In a telescopic robot arm, this piece ties one run of a 15 mm toothed belt to the side of the outer stage. Take the middle of two M5 threads in that side as datum, with u toward the belt, w outward and z up: the threads are at z ±8, the stage ends at u = 6, its edge rounded to 1.5 mm, and the belt's back lies at u = 38.8, centred on w = 10, under a clamp plate 30 mm high and 32 mm wide with M4 holes at 20 × 23 mm. Guide blocks slide past at w = −10 from u = 6 to 36, and the next stage at w = −8 beyond that; the belt pulls 260 N up or down, and 800 pieces are needed a year.

The belt pulls 39 mm to the side of the screws, so the bracket is twisted on its seat: 260 N × 39 mm is 10 N m. Over screws 16 mm apart that makes about 630 N each, which the clamping friction of M5 screws can hold.

I mill it from 6061-T6. The outline is the same over its whole 30 mm height, so one set-up cuts it, and the holes follow in a jig. The foot is 12 mm thick. As a beam 12 mm wide and 30 mm high it sees under 6 MPa.

Beyond the stage's edge the block steps inward to w = −6, so that it backs the whole clamp plate. It still clears the next stage by 2 mm and the guide blocks by 4 mm. The clamp's M4 threads are 9 mm deep. Inner corners have a 6 mm radius for a stout cutter, and the part is anodised.

The model, in CadQuery:

```python
"""First bracket. The brief's datum lies at x = -66, y = -32, z = 0; u runs along +x and w along -y."""

import math
import cadquery as cq

PITCH = {3: 0.5, 4: 0.7, 5: 0.8, 6: 1, 8: 1.25, 10: 1.5, 12: 1, 16: 1.5}  # 12 and 16 are fine threads
CLEAR = {3: 3.4, 4: 4.5, 5: 5.5, 6: 6.6, 8: 9, 10: 11}
BELT_PITCH = 5
BELT_BACK = 1.2
RETURN_TEETH = 20
RETURN_R = RETURN_TEETH * BELT_PITCH / math.tau
LOOP_CLAMP, LOOP_CLAMP_HOLES = (30, 32), (20, 23)
STAGE_W = (64, 48, 48)
LOOP_X, LOOP_V = (-36, -10), (76, 42)  # the middles of the arm's two belt loops; this bracket holds the second
RUN_BACK = RETURN_R + BELT_BACK + 0.05  # from the middle of a loop to the faces that its runs are clamped on
BRACKET_SCREWS = (-8, 8)
FIRST_BRACKET_X = -66


def tapped(size, depth):
    """Blind threads, with the tap drill's hole and point beneath them."""
    core, deep = round(size - PITCH[size] + 0.01, 1), depth + 2.5 * PITCH[size]
    return (
        cq.Workplane("XY")
        .polyline([
            (0, 0),
            (0, size / 2),
            (-depth, size / 2),
            (-depth, core / 2),
            (-deep, core / 2),
            (-deep - 0.3 * core, 0),
        ])
        .close()
        .revolve(360, (0, 0, 0), (1, 0, 0))
    )


face = LOOP_X[1] - RUN_BACK
foot = STAGE_W[0] / 2

bracket = (
    cq.Workplane("XY")
    .polyline([(-74, -32), (-58, -32), (-52, -26), (face, -26), (face, -58), (-42, -58), (-56, -44), (-74, -44)])
    .close()
    .extrude(LOOP_CLAMP[0] / 2, both=True)
)
for corner in [(-58, -32, 0), (-56, -44, 0)]:
    bracket = bracket.edges(cq.selectors.NearestToPointSelector(corner)).fillet(6)

foot_holes = (
    cq.Workplane("XZ", origin=(FIRST_BRACKET_X, -foot, 0))
    .pushPoints([(0, z) for z in BRACKET_SCREWS])
    .circle(CLEAR[5] / 2)
    .extrude(12)
)
bracket = bracket.cut(foot_holes)

clamp_hole = tapped(4, 9)
for a in (-1, 1):
    for b in (-1, 1):
        y = -LOOP_V[1] + a * LOOP_CLAMP_HOLES[1] / 2
        z = b * LOOP_CLAMP_HOLES[0] / 2
        bracket = bracket.cut(clamp_hole.translate((face, y, z)))

result = bracket
```
